Each wheel of a display rover has a hollow drum, welded from two equal halves either side of a flat middle ring, 4 mm thick and 489 mm across. Design the half. Its datum is the inner face of its rim; the middle ring lies 141 mm from it. Inside one rim of each wheel lies a ring of 448 mm outside and 416 mm inside diameter; in the other, lugs are welded into a 416 mm bore. Wire treads hook over the rims and are held by 24 rivets of 3 mm on a 428 mm circle. The finished wheel may be 510 mm in diameter. It carries 234 N, rolls on sand and hard floors, and is steered while standing. The workshop has no press dies. Twenty-four halves are needed a year.

A round shell with an inward rim suits spinning: one mandrel makes all 24 halves, and no press die is needed. I use 2 mm 5052, which spins and welds well.

The outside is crowned to a 960 mm radius. It falls from 489 mm at the middle ring to about 467 mm at the rim, so on a hard floor the wheel stands near its middle and turns more easily when steered. The same taper lets the shell come off the mandrel.

The rim turns in with a 7 mm inside radius. That leaves it flat out to about 451 mm, just enough for the 448 mm ring to lie against it. Its bore is 416 mm, to match ring and lugs.

The 24 rivet holes, 3.1 mm, are drilled in a jig after the wheel is welded, so welding cannot pull the two rims' holes out of line.

The model, in OpenSCAD:

```openscad
// Drum half. Spun over a crowned mandrel; z = 0 is the inside of the rim.

$fn = 240;

WHEEL_W = 290;
DRUM_R = 244.5;
DRUM_T = 2;
CROWN_R = 960;
RIM_BORE = 416;
RIM_BEND = 7;
MID_RING_T = 4;
RIM_Z = WHEEL_W / 2 - DRUM_T;
GROUSERS = 24;
WIRE_END = 209;
TAB_L = 10;
RIVET_HOLE = 3.1;
RIVET_R = WIRE_END + TAB_L / 2;

ARC_STEPS = 10;
eps = 0.01;

// The bend and the crown are tangent where they meet, at bend_angle.
crown_x = DRUM_R - CROWN_R;
bend_to_crown = CROWN_R - DRUM_T - RIM_BEND;
bend_angle = asin((RIM_BEND - RIM_Z) / bend_to_crown);
bend_x = crown_x + bend_to_crown * cos(bend_angle);

function arc_point(centre, r, angle) = centre + r * [cos(angle), sin(angle)];

// One skin of the drum, from the flat rim up to the mid ring.
function skin(inset) =
    let (
        bend_r = RIM_BEND + DRUM_T - inset,
        crown_r = CROWN_R - inset,
        top_angle = asin(-MID_RING_T / 2 / crown_r)
    )
    concat(
        [for (i = [0 : ARC_STEPS])
            arc_point([bend_x, RIM_BEND], bend_r,
                      -90 + (bend_angle + 90) * i / ARC_STEPS)],
        [for (i = [1 : ARC_STEPS])
            arc_point([crown_x, RIM_Z], crown_r,
                      bend_angle + (top_angle - bend_angle) * i / ARC_STEPS)]
    );

function reversed(points) = [for (i = [len(points) - 1 : -1 : 0]) points[i]];

module section() {
    polygon(concat(
        [[RIM_BORE / 2, -DRUM_T]],
        skin(0),
        reversed(skin(DRUM_T)),
        [[RIM_BORE / 2, 0]]
    ));
}

module rivet_holes() {
    for (k = [0 : GROUSERS - 1])
        rotate([0, 0, k * 360 / GROUSERS])
            translate([RIVET_R, 0, -DRUM_T - eps])
                cylinder(d = RIVET_HOLE, h = DRUM_T + 2 * eps, $fn = 32);
}

module drum() {
    difference() {
        rotate_extrude(convexity = 4) section();
        rivet_holes();
    }
}

drum();
```
